A ball screw turning at up to 4,200 rpm is held in its bearings by a stack of rings, and this part, on the screw's M8 x 1 thread, has to keep that stack clamped against 148 N of thrust in both directions without working loose. Its datum is the face of the last ring, 11 mm in outside diameter; the thread runs on 8 mm past that face, where a coupling begins, the housing leaves a round space 21 mm in diameter, and a key can reach in from above at 3.2 mm from the datum. A brass disc 0.5 mm thick protects the thread from whatever locks the part; 3,000 a year, indoors.

It has to be tightened inside a narrow housing and then stay put. I make it square, 14 mm across flats, so a thin box spanner, slid on from the coupling's side, can turn it. The corners are turned to 17.6 mm, which keeps them 1.7 mm from the housing as it spins.

At 6.5 mm thick it has six turns of thread and still ends 1.5 mm short of the coupling. The bearing face and the thread are cut in one chucking, so the face is square to the thread and doesn't bend the screw. Free-cutting steel suits that, and the load is light.

For locking, an M2.5 hole runs in from one flat at 3.2 mm from the face, just where the key reaches. From flat to thread there are 3 mm: the 0.5 mm disc and a 2.5 mm set screw fill that exactly, so nothing sticks out at speed. The outer corners are bevelled.

The part in FreeCAD (millimetres):

```python
"""Locknut."""

import FreeCAD as App
import Part
from FreeCAD import Vector

RAIL_L = 200
SET_SCREW_Y = 21.7
BEARING = (8, 19, 6)  # angular contact pair, matched face to face, so clamping its rings sets the preload
SPIGOT_L = 1.8
LID_GAP = 0.3
BEARING_Y = SPIGOT_L - LID_GAP
SEAT_DEPTH = BEARING_Y + 2 * BEARING[2]
COLLAR_L = 5
LOCKNUT_AF = 14
LOCKNUT_D = 17.6
LOCKNUT_T = 6.5
LOCKNUT_M = 8
LOCKNUT_BEVEL = (1.4, 0.8)
SET_SCREW_M = 2.5
LOCKNUT_Y = RAIL_L + SEAT_DEPTH + COLLAR_L

SET_SCREW_AT = RAIL_L + SET_SCREW_Y - LOCKNUT_Y

rim, bore = LOCKNUT_D / 2, LOCKNUT_M / 2
shoulder = LOCKNUT_T - LOCKNUT_BEVEL[1]
nut = Part.makeCylinder(rim, shoulder)
nut = nut.fuse(Part.makeCone(rim, rim - LOCKNUT_BEVEL[0], LOCKNUT_BEVEL[1], Vector(0, 0, shoulder)))
nut = nut.common(Part.makeBox(LOCKNUT_AF, LOCKNUT_AF, LOCKNUT_T, Vector(-LOCKNUT_AF / 2, -LOCKNUT_AF / 2, 0)))
nut = nut.cut(Part.makeCylinder(bore, LOCKNUT_T + 2, Vector(0, 0, -1)))
nut = nut.cut(Part.makeCylinder(SET_SCREW_M / 2, LOCKNUT_AF, Vector(0, 0, SET_SCREW_AT), Vector(0, -1, 0)))

result = nut.removeSplitter()
Part.show(result)
```
